The second gear of a servo turns on two short steel journals, one at each end, and each needs a bearing. The journals are ground to 1.985 mm, stand 1.85 mm out from the pinion's end faces and have 0.3 mm end chamfers. The housings are aluminium with round seats 4.00 mm across and 1.8 mm deep, the lower one in the top of a 7 mm post. Between each housing face and the pinion's end there is 0.23 to 0.27 mm, and the gear must not rub on the aluminium. Worst load is about 140 N sideways at stall, for moments; unloaded the gear reaches 1,700 rpm. Side play shows up as backlash, so keep it to about 0.015 mm. Grease is put in once, at assembly. Two per servo makes 6,000 a year.

There is 1 mm of radius between journal and seat, too little for a useful ball bearing at 140 N, so this is a plain bush. Stalled, it bears 140 / (1.985 x 1.28) = 55 MPa on the length that truly touches. Phosphor bronze suits that in grease, with slow turning whenever the load is high.

It is turned from bar and reamed to 2.00 mm, for 0.015 mm of play. The outside is 4.02 mm, a press fit in the seat. The press alone would close the bore by 0.005 to 0.008 mm, up to half of that play, so the bush goes in on a sizing mandrel, which keeps the bore at 2.00 mm.

A 5 mm flange, 0.2 mm thick, lies on the housing and takes the pinion's end, so steel never runs on aluminium. The body is 1.7 mm long against a 1.8 mm seat; that way the flange lands first and sets the height. Chamfers of 0.2 mm ease the press and let the journal in.

The model, in build123d:

```python
"""Journal bush."""

from collections import namedtuple
from build123d import *

EDGE = 0.2  # chamfers on the body's end and the bore's mouth
PRESS = 0.02
BREAK = 0.1
SECOND_BORE = 2
BUSH_D = 4
BUSH_SEAT = 1.8
FLANGE_D = 5
FLANGE_T = 0.2
Bush = namedtuple("Bush", "bore length")
JOURNAL_BUSH = Bush(SECOND_BORE, BUSH_SEAT - BREAK)
UP = (Align.CENTER, Align.CENTER, Align.MIN)
DOWN = (Align.CENTER, Align.CENTER, Align.MAX)


def rim_at(shape, z):
    """The outer edges of the largest flat face at that height."""
    return shape.faces().filter_by(Plane.XY).filter_by_position(Axis.Z, z - 0.01, z + 0.01).sort_by(
        lambda face: face.bounding_box().diagonal)[-1].outer_wire().edges()


def circles_at(shape, d, z):
    return [e for e in shape.edges().filter_by(GeomType.CIRCLE) if abs(2 * e.radius - d) < 0.001 and abs(e.arc_center.Z - z) < 0.001]


size = JOURNAL_BUSH

with BuildPart() as bush:
    Cylinder((BUSH_D + PRESS) / 2, size.length, align=DOWN)
    chamfer(rim_at(bush, -size.length), EDGE)
    Cylinder(FLANGE_D / 2, FLANGE_T, align=UP)
    Hole(size.bore / 2)
    chamfer(circles_at(bush, size.bore, FLANGE_T), EDGE)

result = bush.part
```
